- Rear running face for a deck's rollers, and the anchor for a push handle. Two per table, 1,200 a year.
- Datum: the strip's lower end, level with the lower edge of the 2.5 mm sheet back that it lies against.
- In front, a steel angle 5 mm thick is welded along one long edge. The angle's flange covers 40 mm of width.
- A ball bearing, 12.7 mm wide, presses back with up to 2,200 N, 24.3 to 37 mm from that edge. Its axis travels from 18 to 577 mm above the datum.
- A second such bearing runs 119 mm above the first, in the same line, with its axis from 137 to 696 mm up. It has about 0.5 mm of play to the strip and presses back only when the deck's nose is lifted.
- Handle bolt: 3/8-16 x 3/4 in, entering from behind 669 mm up and 20 mm from the edge. It first passes a 2.4 mm washer, a 6 mm tab and the sheet. Pull up to about 1,400 N.
- Nothing may stand proud of the running face.
- A cross bar lies 733.5 mm up.

The sheet behind is too thin for either job: 2.5 mm holds less than two threads, and a roller would dent it. A flat bar 40 x 10 in S355 backs it up, matching the angle's width.

The thickness comes from the bolt. Of its 19 mm, 10.9 mm are used up by washer, tab and sheet, which leaves 8.1 mm, about five threads, in the strip. The tip ends 1.9 mm below the running face, so nothing can touch a roller.

The tapped hole is on the strip's centreline, 669 mm up. The loaded roller stops 92 mm below it and never crosses it. The upper roller does pass it, but its path overlaps the hole's edge by only 0.5 mm, so 12.2 of its 12.7 mm stay on steel.

The bar is sawn to 732 mm, 1.5 mm short of the cross bar, then drilled and tapped. It is stitch welded to the sheet. With its one hole on the centreline, the same piece serves both sides.

CAD program (CadQuery, mm):

```python
"""Track strip. The track's rear flange, tapped for the handle's bolt."""

import cadquery as cq

IN = 25.4
MAST_Z = 149
TRACK_W = 40
STRIP_T = 10  # flat 40 x 10; the angle's toe is welded to it over a gauge that leaves the rollers 0.5 of play or more
UPPER_D = 20
UPPER_Z = 892.5
SEAT_Z = UPPER_Z - UPPER_D / 2
TRACK_TOP = SEAT_Z - 1.5  # under the rear upper bar
HANDLE_Z = 818
UNC_3_8 = (3 / 8 * IN, IN / 16)

result = (
    cq.Workplane("XY")
    .box(TRACK_W, STRIP_T, TRACK_TOP - MAST_Z, centered=(True, False, False))
    .faces("<Y")
    .workplane(origin=(0, 0, HANDLE_Z - MAST_Z))
    .hole(UNC_3_8[0])
)
```
